- Roof of a small toy Mars rover. It carries the batteries and should read as spread solar panels, two at the sides and two at the rear. Children fit and paint it.
- Datum: centre line (x = 0) and back of the front mast (y = 0).
- It rests on two side walls at height 46.5 mm. Their tabs, 10 mm along y, 2.5 mm thick and 2.5 mm high, are centred at x = ±14.25, y = 24 and 73.5. A rear plate stands below, y = 90 to 92.5.
- Battery holder on top: 32 x 58 mm, centred at y = 48.5, stuck on.
- A plug, 5.8 x 4.8 mm with its leads, must pass down between the holder and the flag.
- Flag pole: 7.5 x 2.5 mm, centred at x = 4, y = 88.75, passing down in front of the rear plate.
- Wheel tops at height 37 mm.
- Room: 200 mm wide, back to y = 145.
- Picked up by any panel: 4.7 N hanging at x = 0, y = 48.
- 50,000 a year.

The panels and the roof can be one flat outline, which saves four joints. I laser-cut it from 2.5 mm plywood, which the child can paint.

The middle is an octagon 74 mm across, centred at y = 51. Side panels of 44 x 50 mm sit on 30 mm necks. Rear panels of 37 x 45 mm sit on 22 mm necks, turned 30° from the centre line. The span is 174 mm and the rear tips reach y = 128. The wheels pass 9.5 mm below.

A rear neck is the weak section. Lifted there, 4.7 N x 46 mm = 216 N mm on 22 x 2.5²/6 = 22.9 mm³ gives about 9 MPa; this and the tabs' grip need a lift test.

Four slots, 9.8 x 2.7 mm, press over the tabs. The plug's window is 7 x 6 mm at y = 81.5. The octagon ends at y = 88, inside the flag's slot, so a 31 mm wide tail runs on to y = 92.5, closes that slot and roofs the rear plate.

The part in CadQuery (millimetres):

```python
"""Deck. Its underside, at height 46.5 on the rover, is z = 0 here."""

import cadquery as cq

PLY = 2.5
BOX_HALF = 13  # inner face of a side wall
WALL_X = BOX_HALF + PLY / 2
WALL_LENGTH = 90  # rear end
TAB = 10
TAB_PRESS = 0.2  # a slot is so much shorter than its tab: twice what the laser strays in this sheet
SLOT_WIDTH = PLY + 0.2  # the sheet's thickness varies, so a tab grips by its cut edges only
TOP_TABS = (24, 73.5)  # behind the mast plate; their ends mark where the holder's four corners go
DECK_Y = 51  # middle of the octagon
DECK_WIDTH, DECK_CORNER = 74, 22
WING_ROOT, WING_CORNER = 43, 7
SIDE_WING = (44, 50, 30)  # length, width, neck
REAR_WING = (37, 45, 22)
REAR_WING_SPLAY = 30
LEAD_WINDOW, LEAD_WINDOW_Y = (7, 6), 81.5  # it passes the plug
POLE_WIDTH = 7.5
FLAG_X, FLAG_Y = 4, WALL_LENGTH - PLY  # FLAG_Y: the pole's front face; its back stands against the rear plate


def slot_places(places):
    return [(side * WALL_X, place) for side in (-1, 1) for place in places]


def wing(length, width, neck, angle):
    """A wing from the middle of the deck, turned from +x by angle: a neck, then a panel with cut corners."""
    root = cq.Workplane("XY").box(WING_ROOT, neck, PLY, centered=(False, True, False))
    return (
        cq.Workplane("XY")
        .moveTo(WING_ROOT + length / 2, 0)
        .rect(length, width)
        .extrude(PLY)
        .edges("|Z")
        .chamfer(WING_CORNER)
        .union(root)
        .rotate((0, 0, 0), (0, 0, 1), angle)
        .translate((0, DECK_Y, 0))
    )


deck = (
    cq.Workplane("XY")
    .moveTo(0, DECK_Y)
    .rect(DECK_WIDTH, DECK_WIDTH)
    .extrude(PLY)
    .edges("|Z")
    .chamfer(DECK_CORNER)
)

# The tail roofs the rear plate and backs the flag's slot
tail = (
    cq.Workplane("XY")
    .box(2 * (BOX_HALF + PLY), WALL_LENGTH + PLY - DECK_Y, PLY, centered=(True, False, False))
    .translate((0, DECK_Y, 0))
)
deck = deck.union(tail)
for side in (-1, 1):
    deck = deck.union(wing(*SIDE_WING, 90 + side * 90))
    deck = deck.union(wing(*REAR_WING, 90 + side * REAR_WING_SPLAY))

slots = (
    cq.Workplane("XY")
    .pushPoints(slot_places(TOP_TABS))
    .rect(SLOT_WIDTH, TAB - TAB_PRESS)
    .extrude(PLY)
)
flag_slot = (
    cq.Workplane("XY")
    .moveTo(FLAG_X, FLAG_Y + PLY / 2)
    .rect(POLE_WIDTH - TAB_PRESS, SLOT_WIDTH)
    .extrude(PLY)
)
lead_window = (
    cq.Workplane("XY")
    .moveTo(0, LEAD_WINDOW_Y)
    .rect(*LEAD_WINDOW)
    .extrude(PLY)
    .edges("|Z")
    .fillet(0.5)
)

result = deck.cut(slots).cut(flag_slot).cut(lead_window)
```
